This is the long side of the rectangular frame under a welding table. It is 1,092 mm long outside and meets a 40 × 40 × 4 mm square tube at right angles at each end, flush on all faces. Measured from its middle, two more such tubes butt on its inner face at 0 and 257 mm. Ten-millimetre table plates lie on top and take M6 screws on the centreline at ±30, ±260 and ±480 mm. Rolled angle posts, with a root radius of 6 mm, enclose the corners and are held by M6 bolts halfway up the outer face at ±528 mm. Allow 1,000 N at mid-length and 500 N spread along it. All screws are driven from outside. We need 400 a year.

The end tubes settle the section: the same 40 × 40 × 4 mm S235 tube gives flush mitres that weld all round and close the ends. The load bends it with 1,000 × 1.092 / 4 + 500 × 1.092 / 8 = 341 N m, or about 70 MPa at the screw holes nearest the middle.

The tube is sawn at 45° at both ends. Each sharp tip is then bevelled by 6 mm, so that it doesn't ride on the post's root radius. That radius begins 6 mm from the corner: the edge of a 4.5 mm bevel would still ride on it and hold the post about 0.15 mm off the tube. The 6 mm bevel still leaves 1.4 mm of metal over the hollow at the tip. The end tubes carry the other half of each bevel, so their designer is asked for the same 6 mm.

Nobody can reach a nut inside a closed tube, and a 4 mm wall holds few turns of M6. The eight holes are therefore drilled 9 mm for rivet nuts, with a 12 mm countersink that lets plates and posts lie flat. The countersink is 1.5 mm deep and leaves 2.5 mm of straight wall for the nut to grip.

The part in CadQuery (millimetres):

```python
"""Long rail."""

import cadquery as cq

RIVET_NUT_D = 9
RIVET_NUT_HEAD = 12
CART_L = 1100
POST_T = 4
POST_BOLT = 22
RAIL_NIB = 6  # the posts' root radius begins this far from the corner
INNER_L = CART_L - 2 * POST_T
TABLE_SCREWS = (30, 260, 480)
RAIL, RAIL_WALL, RAIL_ROUND = 40, 4, 5


def rounded_bar(width, radius, length):
    return cq.Workplane("YZ").rect(width, width).extrude(length / 2, both=True).edges("|X").fillet(radius)


def make_frame_rail(length):
    """Mitred tube along x; its long side faces -y, and its tips are bevelled for the posts' root radius."""
    tube = rounded_bar(RAIL, RAIL_ROUND, length).cut(
        rounded_bar(RAIL - 2 * RAIL_WALL, RAIL_ROUND - RAIL_WALL, length)
    )
    tip_x, tip_y = (length - RAIL_NIB) / 2, (RAIL_NIB - RAIL) / 2
    end = [(tip_x - RAIL, tip_y - RAIL), (tip_x, tip_y), (tip_x - 2 * RAIL, tip_y + 2 * RAIL)]
    outline = end + [(-x, y) for x, y in reversed(end)]
    return tube.intersect(cq.Workplane("XY").polyline(outline).close().extrude(RAIL, both=True))


def rail_holes(rail, length):
    """The long rails take rivet nuts for the posts and the table."""
    post_x = length / 2 + POST_T - POST_BOLT
    return (
        rail.copyWorkplane(cq.Workplane("XZ", origin=(0, -RAIL / 2, 0)))
        .pushPoints([(side * post_x, 0) for side in (-1, 1)])
        .cskHole(RIVET_NUT_D, RIVET_NUT_HEAD, 90, depth=RAIL / 2)
        .copyWorkplane(cq.Workplane("XY", origin=(0, 0, RAIL / 2)))
        .pushPoints([(side * x, 0) for side in (-1, 1) for x in TABLE_SCREWS])
        .cskHole(RIVET_NUT_D, RIVET_NUT_HEAD, 90, depth=RAIL / 2)
    )


result = rail_holes(make_frame_rail(INNER_L), INNER_L)
```
